In a robot's wrist, a belt pulley drives the wave generator of a strain wave reducer through a short shaft. Positions run from the shaft's inner end, in mm.

- Two 698 bearings, 8 bore, at 0 to 6 and 25.2 to 31.2.
- Wave generator, 8.04 bore, from 12 to 25.2, with an M4 set screw at 15.
- Lip seal for an 8 shaft from 32 to 36.
- Pulley, 8.04 bore, from 36.5 to 50, with its M4 set screw at 43.75.
- Torque 0.4 N m, 0.8 at peak; up to 6,250 rpm, both ways.
- Belt pull taken as 150 N at 43.75.
- Generator and pulley must come off for service.
- 200 a year.

Every neighbour is made for an 8 mm shaft, so this one is one plain diameter, ground to 8.005 mm for a light press in the bearings and 0.035 mm of play in the two hubs, and 49 mm long. Without shoulders it can slide through the parts from one end.

The belt pulls 15.5 mm outside the nearer bearing's middle: 150 N × 15.5 mm = 2.3 N m, or about 46 MPa in an 8 mm shaft. The peak torque adds about 8 MPa of shear. C45 carries that easily, but untreated it is too soft for the seal: it has about 200 HB, under 20 HRC, where a lip needs at least 45 HRC or it wears a groove. So the shaft is induction hardened to 50 to 55 HRC from 31 to 37 mm, after the flats are milled and ahead of the grinding. The hardness may fade out under the bearing and the pulley, where nothing rubs on the shaft.

The set screws bear on flats 0.5 mm deep, which stop slip and keep raised burrs from jamming the hubs when they are pulled. The inner flat runs from 7.3 to 22.8 mm, between the two bearings. The outer one starts at 37.5 mm, beyond the seal's lip, and runs out at the end. Both ends have a 0.5 mm chamfer to enter bearings and seal. The flats' sharp edges would cut the seal's lip, so the seal goes on after the shaft, over a thin sleeve that covers the outer flat.

CAD program (CadQuery, mm):

```python
"""Bend shaft."""

import cadquery as cq

LEAD = 0.5  # lead-in chamfer
GRIP = 0.01  # interference of a fixed bearing in its housing; half of it on every bearing's shaft
SERVO_REACH = 25
FLAT = 0.5
WAVE_L = 24
WAVE_SET = 15
B698_BORE, B698_WIDTH = 8, 6
B698_JOURNAL = B698_BORE + GRIP / 2
MOTOR_Y = 45
CHEEK_Y = 51
WRIST_SEAT = WAVE_L - CHEEK_Y
SHAFT_END = MOTOR_Y + SERVO_REACH
SHAFT_FLAT = 11.5
BEND_SHAFT_L = SHAFT_END + WRIST_SEAT + B698_WIDTH
BEND_FLAT = WAVE_L + B698_WIDTH - WAVE_SET  # under the wave generator, between the bend shaft's bearings

shaft_flats = (
    cq.Workplane("YZ", origin=(B698_BORE / 2 - FLAT, 0, 0))
    .pushPoints([(0, BEND_FLAT), (0, BEND_SHAFT_L - SHAFT_FLAT / 2 + 2)])
    .rect(20, SHAFT_FLAT + 4)
    .extrude(FLAT + 0.5)
)

# C45; once the flats are milled, induction hardened to 50 to 55 HRC from z = 31 to 37 for the seal's lip, then ground
result = (
    cq.Workplane("XY")
    .circle(B698_JOURNAL / 2)
    .extrude(BEND_SHAFT_L)
    .faces("<Z or >Z")
    .edges()
    .chamfer(LEAD)
    .cut(shaft_flats)
)
```
